In the foot of an electric cylinder, this piece holds a pair of sealed angular contact bearings in their seat and carries the rubber-like ring that ends the stroke. With the bearings' end face as datum, the outer ring, 32 mm across, is flat from 27 mm outward, and the inner ring and seal must stay free; a 16 mm screw passes through, the surrounding well is 50 mm wide, and its floor, 0.4 mm lower, has four M4 threads on a 40 mm circle. The stop ring, 40 mm outside, 22 mm bore and 16 mm long, has to stay put by itself, 5 mm short of a ball nut that comes down to 28 mm. The screw can pull with 4 kN, and an overrun presses the stop with about 18.5 kN; 180 a year.

The stop ring needs a flat, hard bed, so this is a C45 disc, turned and then drilled on the mill. The heights leave 28 − 5 − 16 = 7 mm for its thickness.

The four M4 heads are sunk 4.3 mm deep, so the stop ring lies on a flat face and isn't cut by them. A pull of 4 kN puts 1 kN on each screw.

Underneath, a recess 27 mm across and 1 mm deep clears the inner ring and the seal, and only the outer ring is clamped. The bearings stand 0.4 mm proud of the floor, so the screws pull on them and not on the block. The outside of 49.6 mm drops into the 50 mm well, and the 18 mm bore clears the screw.

A boss of 22.3 mm diameter and 4 mm height holds the stop ring, which is stretched over it. No glue or clip is needed.

CAD program (CadQuery, mm):

```python
"""Bearing retainer. Clamps the outer rings, clears the inner ones, and carries the lower bumper"""

import cadquery as cq

CLEAR = {4: 4.5, 5: 5.5, 6: 6.6, 8: 9, 10: 11}
RETAINER_M = 4
LEAD_IN = 0.5
EDGE_BREAK = 0.3
BEARING_SHOULDER = 27
RETAINER_D = 49.6
RETAINER_T = 7
RETAINER_BORE = 18
RETAINER_PCD = 40
RECESS = 1
RETAINER_CBORE = (8, 4.3)
LOWER_BUMPER = (40, 22, 16)
BUMPER_BOSS_D, BUMPER_BOSS_H = LOWER_BUMPER[1] + 0.3, 4  # the lower bumper is stretched over it
NUT_TURN = 22.5  # angle of the first screw hole, in degrees from X

r, R, boss, top, edge = RETAINER_BORE / 2, RETAINER_D / 2, BUMPER_BOSS_D / 2, RETAINER_T + BUMPER_BOSS_H, EDGE_BREAK
retainer = (
    cq.Workplane("XZ")
    .polyline([
        (r, RECESS), (BEARING_SHOULDER / 2, RECESS), (BEARING_SHOULDER / 2, 0),  # clear of the inner ring
        (R - edge, 0), (R, edge), (R, RETAINER_T - edge), (R - edge, RETAINER_T),
        (boss, RETAINER_T), (boss, top - LEAD_IN), (boss - LEAD_IN, top), (r, top)])  # boss for the bumper
    .close()
    .revolve(360, (0, 0, 0), (0, 1, 0))
    .copyWorkplane(cq.Workplane("XY", origin=(0, 0, RETAINER_T)))
    .polarArray(RETAINER_PCD / 2, NUT_TURN, 360, 4)
    .cboreHole(CLEAR[RETAINER_M], RETAINER_CBORE[0], RETAINER_CBORE[1])
)

result = retainer
```
